This housing sits on the back of a child's prosthetic forearm and holds two pins that tension the finger cords. We need 100 a year.

Take the top of the forearm's spine as z = 0 and the housing's rear face as x = 0. The spine is 8.4 mm wide on top. It carries a dovetail, 4.4 mm wide at the root, 6.8 at the crown and 2.4 high, from x = 5 to 36. The housing goes on from the rear.

The pins are 6 mm square and 26 mm long, at y = ±7.8, z = 6, with their rear ends at x = 16.6. Each must slide back 8 mm without turning. A 2.9 mm screw with a 7.5 mm head draws it from behind. A 0.6 mm cord passes through an eye at x = 38, leaving on both sides, and pulls forward with 31 N.

A clip, 6.8 mm wide, enters from the rear between z = 1.6 and 5.6, with its tooth at x = 25 to 28. It has to lift 0.8 mm on the way in, and a small screwdriver must reach the tooth from the front.

Two cords pull this housing forward with 62 N together, so its closed rear wall butts on the dovetail's end. Below the clip's slot about 7.4 mm² bears there, at 8 MPa. The screw heads press on the same wall, but about 5 mm higher, so the pull also tips the housing nose down with some 320 N mm. The dovetail's flanks and the top of the spine hold that with 10 to 15 N, which is little for 31 mm of dovetail.

It is a PLA print standing on that rear wall, which keeps the pin bores upright and free of support. The bores are 6.5 mm square, which gives the pins 0.25 mm a side and stops them turning. They end 8 mm behind the pins' starting place, which sets the take-up. Flat slots 8.6 mm wide across the bores let the cord travel back with its eye.

The dovetail has 0.2 mm of play a side. The clip's room is 3.3 mm high above the dovetail, so its tooth can ride in, and a 3.4 mm way from the front admits the screwdriver. The box is 36 mm long and 26.6 mm wide, with rounded corners for sleeves to slide over.

The model, in CadQuery:

```python
"""Tensioner box. Its rear face, the brief's x = 0, lies at x = -67.6 here; y and z are the brief's."""

import cadquery as cq

RUN = 0.4  # play on the diameter of the screws in their holes
PUSH = 0.2  # play a side where prints are pushed together
THROUGH = 60  # reach of a cut that goes right through
CATCH = 0.8
SPINE_W = (12.6, 8.4)
SPINE_END = -31.5
DOVETAIL, DOVETAIL_H, DOVETAIL_LAND = (4.4, 6.8), 2.4, 0.6  # upright lands at root and crown leave no sharp corner to the layers
BOX_X, BOX_W, BOX_Z, BOX_R, BOX_CROWN, BOX_WALL, BOX_EDGE = (-67.6, SPINE_END), 26.6, (1.3, 10.2), 3.5, 0.9, 5, 0.6
PULL_Y = 7.8
PULL_Z = 6
PULL_L = 26
PULL_FRONT = -25
PULL_REAR, PULL_EDGE = PULL_FRONT - PULL_L, 0.5
PULL_BORE, CORD_WAY = 6.5, 8.6
EYE, EYE_D, TAKE_UP = 4.4, 2, 8
SCREW_D = 2.9
CLIP_W = DOVETAIL[1]
CLIP_TONGUE, CLIP_T, CLIP_TOOTH = 25, 2, 3  # from the box's rear face to the catch; the tongue's thickness; the tooth's length
CLIP_PLAY, CLIP_WAY = 0.1, 3.4  # above and below; width of the way from the front by which a screwdriver wedges the tooth up
CLIP_SOLE, CLIP_H = DOVETAIL_H - CATCH, DOVETAIL_H + CLIP_PLAY + CLIP_T
CLIP_ROOF = CLIP_H + CATCH + 2 * PUSH


def dovetail(play):
    root, crown = (width / 2 + play for width in DOVETAIL)
    half = [(root, 0), (root, DOVETAIL_LAND - play / 2), (crown, DOVETAIL_H - DOVETAIL_LAND - play / 2), (crown, DOVETAIL_H + play)]
    return half + [(-y, z) for y, z in reversed(half)]


def section(x):
    return cq.Workplane("YZ", origin=(x, 0, 0))


pulls = [(-PULL_Y, PULL_Z), (PULL_Y, PULL_Z)]

box = (
    section(BOX_X[0])
    .moveTo(-BOX_W / 2, BOX_Z[1])
    .threePointArc((0, BOX_Z[1] + BOX_CROWN), (BOX_W / 2, BOX_Z[1]))
    .lineTo(BOX_W / 2, BOX_Z[0])
    .lineTo(SPINE_W[0] / 2, BOX_Z[0])
    .lineTo(SPINE_W[1] / 2, 0)
    .lineTo(-SPINE_W[1] / 2, 0)
    .lineTo(-SPINE_W[0] / 2, BOX_Z[0])
    .lineTo(-BOX_W / 2, BOX_Z[0])
    .close()
    .extrude(BOX_X[1] - BOX_X[0])
)
box = box.edges("|X").filter(lambda e: abs(e.Center().y) > BOX_W / 2 - 0.1).fillet(BOX_R)
box = box.faces("<X").edges().filter(lambda e: e.Center().z > BOX_Z[0] - 0.01).chamfer(BOX_EDGE)
box = box.cut(section(BOX_X[0] + BOX_WALL).polyline(dovetail(PUSH)).close().extrude(THROUGH))

# for the retaining clip: the slot in the rear wall, the room in which its tongue lifts, and the way to its tooth
for x0, x1, width, top in (
    (0, BOX_WALL, CLIP_W + 2 * PUSH, CLIP_ROOF),
    (BOX_WALL, CLIP_TONGUE + CLIP_TOOTH + 2 * PUSH, CLIP_W + 2 * PUSH, CLIP_ROOF),
    (CLIP_TONGUE, THROUGH, CLIP_WAY, CLIP_H),
):
    floor = DOVETAIL_H if x0 else CLIP_SOLE - CLIP_PLAY
    box = box.cut(
        cq.Workplane("XY", origin=(BOX_X[0] + x0, 0, floor)).box(x1 - x0, width, top - floor, centered=(False, True, False))
    )

box = box.cut(
    section(PULL_REAR - TAKE_UP).pushPoints(pulls).rect(PULL_BORE, PULL_BORE).extrude(THROUGH).edges("|X").fillet(PULL_EDGE)
)
# ways for the cord beside each pin
box = box.cut(section(PULL_FRONT - EYE - TAKE_UP - EYE_D).pushPoints(pulls).slot2D(CORD_WAY, EYE_D).extrude(THROUGH))
box = box.cut(section(BOX_X[0]).pushPoints(pulls).circle((SCREW_D + RUN) / 2).extrude(THROUGH))

result = box
```
